Design the casting between a servo motor's stator and its encoder housing. Measure rearward from the stator's end face; y is up.

- Stator: 80 mm bore, 2.5 mm deep, with a 5 mm key at the top, inward to radius 38.4. End turns and their formers lie between radii 23.7 and 37.4, to station 5.5; their links and a splice, outside radius 26, reach station 10.
- Rotor: 43 mm across to station 2.5, then a 25 mm collar to station 5 and a 17 mm shaft to the bearing.
- Bearing: 32 × 10 mm, from station 8, held both ways. It takes 97 N radially and a 70 N rearward push.
- M4 screws at (±37.5, ±22.5) arrive from both ends, 6 mm deep from the front and 7.7 mm from the rear.
- Housing: 77 mm bore, joint at station 18, located by 5 mm dowels at (22.5, -37.5) and (-22.5, 37.5). Its 1 mm gasket, 79 mm in the bore, must close to 0.8 mm.
- Encoder feet: two M3 screws at (±30, 0), station 28.5.
- Earth: M4 at (16, -28). Leads: an 11 mm grommet for a 3 mm wall at (0, 29).

Water must not enter the stator from the joint. 6,000 a year.

One die-cast A380 part can hold the bearing, posts and passages, so that only seats, joints and threads need machining. It is turned on both sides, and the second set-up must run true to the first, because bearing and spigot share an axis.

A 3 mm web at station 13 leaves room for the links and suits the grommet. The bearing seats against a shoulder with a 27 mm bore. The hub ends 0.2 mm short of the ring, so a plate screwed to three bosses clamps the ring and not the hub.

A raised land, 78.6 mm across and 0.8 mm high, stops the housing and sets the gasket's squeeze. It lies just inside the gasket's bore.

The encoder posts and the earth boss end in one plane at 28.5 mm, faced in the same set-up. The four screw lobes are tapped right through for both sets of screws. The other four keep a web at least 2 mm thick, which shuts water out of the stator. Water can creep along the threads of the screw lobes, so the rear screws must go in with thread sealant.

CAD program (CadQuery, mm):

```python
"""Rear shield."""

from math import copysign, cos, hypot, radians, sin, tan
import cadquery as cq

FRAME = 85
HALF = FRAME / 2
STEP_LIP, STEP_ROOT = 27, 28.7
LOBE_R, STEP_R = 5, 7
LOBE_OUT, LOBE_SIDE = 37.5, 22.5
SCREW_LOBES = [(i * LOBE_OUT, j * LOBE_SIDE) for i in (1, -1) for j in (1, -1)]
DOWEL_LOBES = [(LOBE_SIDE, -LOBE_OUT), (-LOBE_SIDE, LOBE_OUT)]
SPARE_LOBES = [(LOBE_SIDE, LOBE_OUT), (-LOBE_SIDE, -LOBE_OUT)]
FRONT_L = 23
STACK_L = 65
REAR_L = 18
GASKET_T = 0.8
REAR_AT = FRONT_L + STACK_L
STOCK = 0.5
DRAFT, CORE_DRAFT = 1.0, 3.0
BREAK, ROOT_R = 0.3, 0.6
MOUNT_PCD = 100
REGISTER_D, SPIGOT_L, SPIGOT_PLAY = 80, 2.2, 0.04
CUP_D = 77.4
CLOCK_W = 5
CLOCK_PLAY = 0.2
DOWEL_D, DOWEL_L, DOWEL_OUT = 5, 12, 5.5
DOWEL_DRILL, DOWEL_DEPTH = 4.8, DOWEL_L - DOWEL_OUT
REAR_BEARING = (12, 32, 10, 18.4)
REAR_SEAT_AT, KEEPER_NIP = 8, 0.2  # the ring stands proud even when it is 0.12 under width
REAR_WEB_AT, REAR_WEB_T = 13, 3
REAR_HUB_D, REAR_HUB_AT, SHOULDER_D = 39, 5.5, 27
REAR_HUB_END = REAR_SEAT_AT + REAR_BEARING[2] - KEEPER_NIP
KEEPER_PCD = 41
KEEPER_OD = 51
KEEPER_BOSS_D = 7
KEEPER_BOSS_AT = 8.5
KEEPER_START = 30
POST_PCD, POST_D = 60, 7
EARTH_XY, EARTH_BOSS_D = (16, -28), 8.5
LEADS_XY = (0, 29)
GROMMET_D = 11
KEEPER_DEPTH, POST_DEPTH, EARTH_DEPTH, TAP_ROOM = 5.5, 7, 8, 2
LAND_D = 78.6
SPARE_CORE_D = 4.6
DOWEL_GRIP = 0.02
LEAD_IN = 0.5
SHAFT_END = 112
TAPER_GAUGE_AT = 2
ENCODER_GAUGE_AT = 3
ENCODER_FOOT_AT = 9.5
ENCODER_AT = SHAFT_END - TAPER_GAUGE_AT - ENCODER_GAUGE_AT
POST_TOP = ENCODER_AT + ENCODER_FOOT_AT - REAR_AT


def polar(r, angle):
    return r * cos(radians(angle)), r * sin(radians(angle))


def slope(length, angle):
    return length * tan(radians(angle))


KEEPER_SCREWS = [polar(KEEPER_PCD / 2, KEEPER_START + 120 * k) for k in range(3)]
POSTS = [(POST_PCD / 2, 0), (-POST_PCD / 2, 0)]


def turned(corners, angle):
    c, s = polar(1, angle)
    return [(x * c - y * s, x * s + y * c, *rest) for x, y, *rest in corners]


def outline(corners):
    """A polygon, with its corners rounded where they give a radius."""
    points = [c[:2] for c in corners]
    sketch = cq.Sketch().polygon(points + points[:1])
    for x, y, *radius in corners:
        if radius and radius[0]:
            sketch = sketch.vertices(cq.selectors.NearestToPointSelector((x, y, 0))).fillet(radius[0]).reset()
    return sketch


def lathe(profile):
    """Revolves an (r, z) profile about z."""
    return cq.Workplane("XZ").placeSketch(outline(profile)).revolve(360, (0, 0), (0, 1))


def body_corners(inset=0.0):
    """The body's section, moved in all round by inset."""
    lean = (STEP_ROOT - STEP_LIP) / (HALF - STEP_ROOT)
    drop = inset * hypot(1, lean)
    edge, lip, root = HALF - inset, STEP_LIP - drop + inset * lean, STEP_ROOT - drop / (1 + lean)
    step = [(edge, lip, LOBE_R - inset), (root, root, STEP_R + inset), (lip, edge, LOBE_R - inset)]
    return [corner for k in range(4) for corner in turned(step, 90 * k)]


def cone(d, at, length, angle, tip_radius=0):
    """A drafted boss or core pin that is d across at z = at, and narrows over length, up or down."""
    end = d / 2 - slope(abs(length), angle)
    return [(0, at), (d / 2, at), (end, at + length, tip_radius), (0, at + length)]


def boss(d, at, length, angle=CORE_DRAFT):
    """A drafted boss with a fillet at its root, on the face z = at."""
    foot, sunk = d / 2 + ROOT_R + 0.1, at - copysign(STOCK, length)
    return [(0, sunk), (foot, sunk), (foot, at), (d / 2, at, ROOT_R), (d / 2 - slope(abs(length), angle), at + length), (0, at + length)]


def drilled(d, depth, at, way=-1, core=None, core_depth=None):
    """The profile of a blind hole from z = at. A tapped one runs on at its core size."""
    core, core_depth = core or d, core_depth or depth
    point = slope(core / 2, 20)
    step = [(d / 2, at + way * depth), (core / 2, at + way * depth)] if core < d else []
    return [(0, at), (d / 2, at), *step, (core / 2, at + way * core_depth), (0, at + way * (core_depth + point))]


def pattern(profile, places):
    """Sets a revolved feature at each place."""
    feature = lathe(profile).val()
    return cq.Workplane("XY").pushPoints(places).eachpoint(lambda loc: feature.moved(loc), True)


SPIGOT_R, SPIGOT_CAST_D = (REGISTER_D - SPIGOT_PLAY) / 2, REGISTER_D + 2 * STOCK + 0.2
REAR_SEAT_R = REAR_BEARING[1] / 2
REACH = MOUNT_PCD / 2 + 12  # a radius beyond every corner


def clock_notch(top, floor):
    """The notch in the spigot for the key in the stator's bore."""
    half = (CLOCK_W + CLOCK_PLAY) / 2 + slope(abs(top - floor), 2)
    y0, y1 = CUP_D / 2 - 2, REGISTER_D / 2 + 1
    return cq.Workplane("XY", origin=(0, (y0 + y1) / 2, top)).rect(2 * half, y1 - y0).extrude(floor - top, taper=2)


def rear_shield_casting():
    front, back, hub, floor = -SPIGOT_L - STOCK, REAR_L + GASKET_T + STOCK, REAR_HUB_END + STOCK, REAR_WEB_AT + REAR_WEB_T
    # The body draws toward the stack from the parting, at its back
    shield = (
        cq.Workplane("XY")
        .placeSketch(
            outline(body_corners(slope(back + STOCK, DRAFT))).moved(cq.Location((0, 0, -STOCK))),
            outline(body_corners()).moved(cq.Location((0, 0, back))),
        )
        .loft(ruled=True)
    )
    shield = shield.union(lathe(boss(SPIGOT_CAST_D, -STOCK, -SPIGOT_L)))
    shield = shield.cut(clock_notch(front, BREAK))
    # Cup for the end turns and links; recess behind the web; cored bearing seat
    shield = shield.cut(lathe([
        (0, front), (CUP_D / 2, front), (CUP_D / 2 - slope(REAR_WEB_AT - front, CORE_DRAFT), REAR_WEB_AT, 1.5),
        (REAR_HUB_D / 2 + slope(REAR_WEB_AT - REAR_HUB_AT, CORE_DRAFT), REAR_WEB_AT, 1), (REAR_HUB_D / 2, REAR_HUB_AT, 1),
        (0, REAR_HUB_AT)]))
    shield = shield.cut(lathe([
        (0, back), (0, hub), (REAR_HUB_D / 2, hub), (REAR_HUB_D / 2 + 0.4, floor, 1), (CUP_D / 2 - 0.4, floor, 1), (CUP_D / 2, back)]))
    shield = shield.union(pattern(boss(KEEPER_BOSS_D + 0.5, REAR_WEB_AT, KEEPER_BOSS_AT - REAR_WEB_AT), KEEPER_SCREWS))
    shield = shield.union(pattern(boss(KEEPER_BOSS_D + 0.5, floor, hub - floor), KEEPER_SCREWS))
    shield = shield.union(pattern(boss(POST_D + 1.3, floor, POST_TOP + STOCK - floor), POSTS))
    shield = shield.union(pattern(boss(EARTH_BOSS_D + 1, floor, POST_TOP + STOCK - floor, 2), [EARTH_XY]))
    shield = shield.cut(lathe([
        (0, back), (REAR_SEAT_R - 0.25, back), (REAR_SEAT_R - 0.25 - slope(back - REAR_SEAT_AT, CORE_DRAFT), REAR_SEAT_AT + STOCK, 0.8),
        (SHOULDER_D / 2 - 0.4, REAR_SEAT_AT + STOCK), (SHOULDER_D / 2 - 0.7, REAR_HUB_AT), (0, REAR_HUB_AT)]))
    shield = shield.cut(pattern(cone(GROMMET_D + 0.3, floor, -REAR_WEB_T, CORE_DRAFT), [LEADS_XY]))
    # Each lobe is cored from both ends; those without a screw keep a web, which shuts water out of the stack
    for places, d, web, tip in ((SCREW_LOBES, 3.1, 0, 0), (DOWEL_LOBES + SPARE_LOBES, SPARE_CORE_D, REAR_WEB_T, ROOT_R)):
        shield = shield.cut(pattern(cone(d, -STOCK, (REAR_L - web) / 2 + STOCK, 2, tip), places))
        shield = shield.cut(pattern(cone(d, back, (REAR_L + web) / 2 - back, 2, tip), places))
    return shield


shield = rear_shield_casting()
# Joint face and spigot
shield = shield.cut(lathe([
    (0, -SPIGOT_L), (SPIGOT_R - BREAK, -SPIGOT_L), (SPIGOT_R, BREAK - SPIGOT_L), (SPIGOT_R, 0), (REACH, 0),
    (REACH, -SPIGOT_L - 1), (0, -SPIGOT_L - 1)]))
# Bearing seat, hub face, posts and gasket face; the housing seats on a land inside the gasket
shield = shield.cut(lathe([
    (0, REAR_HUB_AT - 1), (SHOULDER_D / 2, REAR_HUB_AT - 1), (SHOULDER_D / 2, REAR_SEAT_AT), (REAR_SEAT_R, REAR_SEAT_AT),
    (REAR_SEAT_R, REAR_HUB_END - LEAD_IN), (REAR_SEAT_R + LEAD_IN, REAR_HUB_END), (KEEPER_OD / 2 - 0.5, REAR_HUB_END),
    (KEEPER_OD / 2 - 0.5, POST_TOP), (CUP_D / 2 - 0.6, POST_TOP), (CUP_D / 2 - 0.6, REAR_L + GASKET_T), (LAND_D / 2, REAR_L + GASKET_T),
    (LAND_D / 2, REAR_L), (REACH, REAR_L), (REACH, POST_TOP + 1), (0, POST_TOP + 1)]))
shield = shield.cut(pattern(cone(4, 0, REAR_L, 0), SCREW_LOBES))
shield = shield.cut(pattern(drilled(DOWEL_D - DOWEL_GRIP, DOWEL_DEPTH, REAR_L, -1, DOWEL_DRILL, DOWEL_DEPTH + 1), DOWEL_LOBES))
shield = shield.cut(pattern(drilled(3, KEEPER_DEPTH, REAR_HUB_END, core=2.5, core_depth=KEEPER_DEPTH + TAP_ROOM), KEEPER_SCREWS))
shield = shield.cut(pattern(drilled(3, POST_DEPTH, POST_TOP, core=2.5, core_depth=POST_DEPTH + TAP_ROOM), POSTS))
shield = shield.cut(pattern(drilled(4, EARTH_DEPTH, POST_TOP, core=3.3, core_depth=EARTH_DEPTH + TAP_ROOM), [EARTH_XY]))

result = shield
```
